- Joins two drives of a robot's wrist whose axes are square to each other. 300 a year.
- Datum: the pitch axis (x) where it meets the arm's middle line; the arm hangs along −z.
- Pitch drive: output face at x 28, flange 32 mm, six M3 on 24 mm straddling the vertical, 8 mm cable tube. The forearm's ring, radius 29, swings round this axis by ±80°.
- Roll drive: axis along y at z −64, output face at y −34, mounting face at y −26. Spigot 40 mm; eight M3 on 49 mm, straddling a line 60° from upright toward +x; body 56 mm, behind the mounting face.
- A cable passes from the pitch drive's tube toward +y.
- Covers: M3 screws along x at z −37, y −16 and 7, seated at x 34. Their inside is at x 36.5, in front at y −32, and 30 mm from the roll axis.
- Load: up to 28 N m about either axis.

Moment about the pitch axis is the hard case, because it bends the ring plate that holds the roll drive across its thickness. Where it leaves the shelf the plate is 34 mm wide and 6 mm thick: 28 000 / (34 × 6² / 6) = 137 MPa. Moment about the roll axis bends the cheek on the pitch drive in the same way. Just below the drive's flange the cheek is 43 mm wide and 7 mm thick: 28 000 / (43 × 7² / 6) = 80 MPa. 7075-T6 yields near 500, and the rest of the margin goes into stiffness at the hand.

A shelf turns the corner from the cheek to a 6 mm ring plate that holds the roll drive. The shelf starts 30.5 mm below the pitch axis, so the forearm's ring clears it by 1.5 mm. A 58 mm bore lets the drive's body through with 1 mm all round.

Both drives are centred by round seats, which screws alone wouldn't do. The heads are sunk, since the covers lie close. A groove 5 mm wide and 3.5 mm deep leads the cable off the cheek. All of it is milled from one block, so the two axes stay square.

CAD program (CadQuery, mm):

```python
"""Wrist link. A cheek on the wrist pitch drive, and square to it the ring for the wrist roll drive.

The origin is the shoulder's centre, 534 above the pitch axis.
"""

import math
import cadquery as cq

WRIST_PITCH = 534
WRIST_ROLL = 598
PITCH = {3: 0.5}
CLEAR = {3: 3.4}
SINK = {3: 6.1}
PROUD, PILOT = 2, 1  # the output stands before the mounting plate, and enters the next link

# Both wrist drives are of size 14.
TUBE = 8
OD = 56
NOSE_D, NOSE = 40, 6
MOUNT_D, MOUNT_M = 49, 3
OUT_D, OUT_SCREWS_D, OUT_M, OUT_COUNT = 32, 24, 3, 6
RING_R = OD / 2 + 1

GROOVE = (5, 3.5)
FOREARM_FACE_Y = -28
WRIST_TOP = -WRIST_PITCH - RING_R - 1
ROLL_FACE_Y = -34
WRIST_T = 6
WRIST_COVER_SCREWS = [(-16, WRIST_TOP - 7), (7, WRIST_TOP - 7)]


def belt(workplane, wheel, *corners):
    """A wire drawn anticlockwise round a circle (u, v, radius) and corners (u, v)."""
    u, v, r = wheel

    def touch(corner, side):
        return math.atan2(corner[1] - v, corner[0] - u) + side * math.acos(r / math.dist((u, v), corner))

    start = touch(corners[-1], 1)
    sweep = (touch(corners[0], -1) - start) % (2 * math.pi)
    a, b, c = [(u + r * math.cos(start + sweep * t), v + r * math.sin(start + sweep * t)) for t in (0, 0.5, 1)]
    return workplane.moveTo(*a).threePointArc(b, c).polyline(corners, includeCurrent=True).close()


def tapped(m, engaged):
    """Depth of a blind tapped hole in which a screw engages so far."""
    return math.ceil(engaged + 3 * PITCH[m] + 0.2)


face, front, top = -FOREARM_FACE_Y, ROLL_FACE_Y + PROUD, -WRIST_PITCH - RING_R - 1.5
outer, low = face + WRIST_T, 20 - WRIST_ROLL

cheek = belt(
    cq.Workplane("YZ", origin=(face - PILOT, 0, 0)), (0, -WRIST_PITCH, 19), (front, top), (14, top)
).extrude(WRIST_T + PILOT)

shelf = (
    cq.Workplane("XZ", origin=(0, front, 0))
    .moveTo(0, low)
    .rect(outer, top - low, centered=False)
    .extrude(front - 14)
)
drive_room = (
    cq.Workplane("XZ", origin=(0, front, -WRIST_ROLL))
    .circle(OD / 2 + 1)
    .extrude(front - 14)
)
ring = belt(
    cq.Workplane("XZ", origin=(0, front, 0)),
    (0, -WRIST_ROLL, RING_R), (outer, low), (outer, top), (0, top),
).extrude(-NOSE)

link = cheek.union(shelf).cut(drive_room).union(ring)

# H7 recess, cable hole and screw holes by which the link sits on the pitch drive's output
link = (
    link.copyWorkplane(cq.Workplane("YZ", origin=(face - PILOT, 0, -WRIST_PITCH)))
    .circle(OUT_D / 2)
    .cutBlind(PILOT)
    .copyWorkplane(cq.Workplane("YZ", origin=(outer, 0, -WRIST_PITCH)))
    .pushPoints([(0, 0)])
    .hole(TUBE + 3, WRIST_T)
    .copyWorkplane(cq.Workplane("YZ", origin=(outer, 0, -WRIST_PITCH)))
    .polarArray(OUT_SCREWS_D / 2, 0, 360, OUT_COUNT)
    .cboreHole(CLEAR[OUT_M], SINK[OUT_M], OUT_M, WRIST_T)
)

# H7 pilot and the sunk screw holes by which the ring holds the roll drive
link = (
    link.copyWorkplane(cq.Workplane("XZ", origin=(0, front, -WRIST_ROLL)))
    .pushPoints([(0, 0)])
    .hole(NOSE_D, NOSE)
    .copyWorkplane(cq.Workplane("XZ", origin=(0, front, -WRIST_ROLL)))
    .polarArray(MOUNT_D / 2, 7.5, 360, 8)
    .cboreHole(CLEAR[MOUNT_M], SINK[MOUNT_M], MOUNT_M, NOSE)
)

# Cover screws
link = (
    link.copyWorkplane(cq.Workplane("YZ", origin=(outer, 0, 0)))
    .pushPoints(WRIST_COVER_SCREWS)
    .hole(3, tapped(3, 4))
)

# Cable groove
groove = (
    cq.Workplane("XY")
    .box(2 * GROOVE[1], GROOVE[0], 25)
    .translate((0, 0, -25 / 2))
    .rotate((0, 0, 0), (1, 0, 0), 60)
    .translate((outer, 0, -WRIST_PITCH))
)

result = link.cut(groove)
```
